A vacuum pump's piston rocks as it moves, and a flexible seal must close the gap to the cylinder without oil.
- Cylinder: 75 mm bore, hard anodised and polished.
- Piston: 73.2 mm diameter, flat top, edge rounded to 1.5 mm.
- Retainer above it: a 64.9 mm step enters the piston, and a narrow bead between radii 32.5 and 34 mm presses down to 0.7 mm above the piston's top.
- Motion: 20 mm stroke at 1,400 rpm, rocking up to 5.7° each way.
- Pressure: up to 0.1 MPa higher on the crank side, below the piston.
- Dry, clean air; parts nearby reach about 80 °C.
- Target life 6,000 hours.
- 20,000 a year for new pumps.

Dry sliding at 2 x 0.020 x 1,400/60 = 0.93 m/s, for thousands of hours, calls for PTFE filled with 25% carbon and graphite. The cup is turned from tube, which gives an accurate thin lip.

It is 0.8 mm thick, and slightly more near the lip's edge. The flat ring has a 65 mm hole that the retainer's step centres. The bead presses it to 0.7 mm, so 0.1 mm of nip holds and seals it.

The lip bends over the piston's edge and points down to the crank side, where the higher pressure pushes it against the bore. It reaches 4 mm below the piston's top and is 75.9 mm across when free, 0.45 mm of interference all round. Rocking by 5.7° takes 37.5 x (1/cos 5.7° - 1) = 0.19 mm of that, so contact remains. Life is still to be tested.

The model, in build123d:

```python
"""Cup seal. Lies on the piston's top (z = 0). Its lip points to the crankcase, whose air presses it on the bore."""

from build123d import *

BORE = 75
CUP_T = 0.8
CUP_BORE = 65
CUP_LIP = 4
CUP_PRESS = 0.45
PISTON_D = BORE - 2 * CUP_T - 0.2
PISTON_EDGE = 1.5

edge, reach = PISTON_D / 2, BORE / 2 + CUP_PRESS
with BuildPart() as cup:
    with BuildSketch(Plane.XZ):
        with BuildLine():
            Polyline((edge - PISTON_EDGE, 0), (CUP_BORE / 2, 0), (CUP_BORE / 2, CUP_T), (edge - PISTON_EDGE, CUP_T))
            CenterArc((edge - PISTON_EDGE, -PISTON_EDGE), PISTON_EDGE + CUP_T, 0, 90)
            Polyline((edge + CUP_T, -PISTON_EDGE), (reach, 0.6 - CUP_LIP), (reach, -CUP_LIP), (reach - CUP_T, -CUP_LIP), (edge, -PISTON_EDGE))
            CenterArc((edge - PISTON_EDGE, -PISTON_EDGE), PISTON_EDGE, 0, 90)
        make_face()
    revolve(axis=Axis.Z)

result = cup.part
```
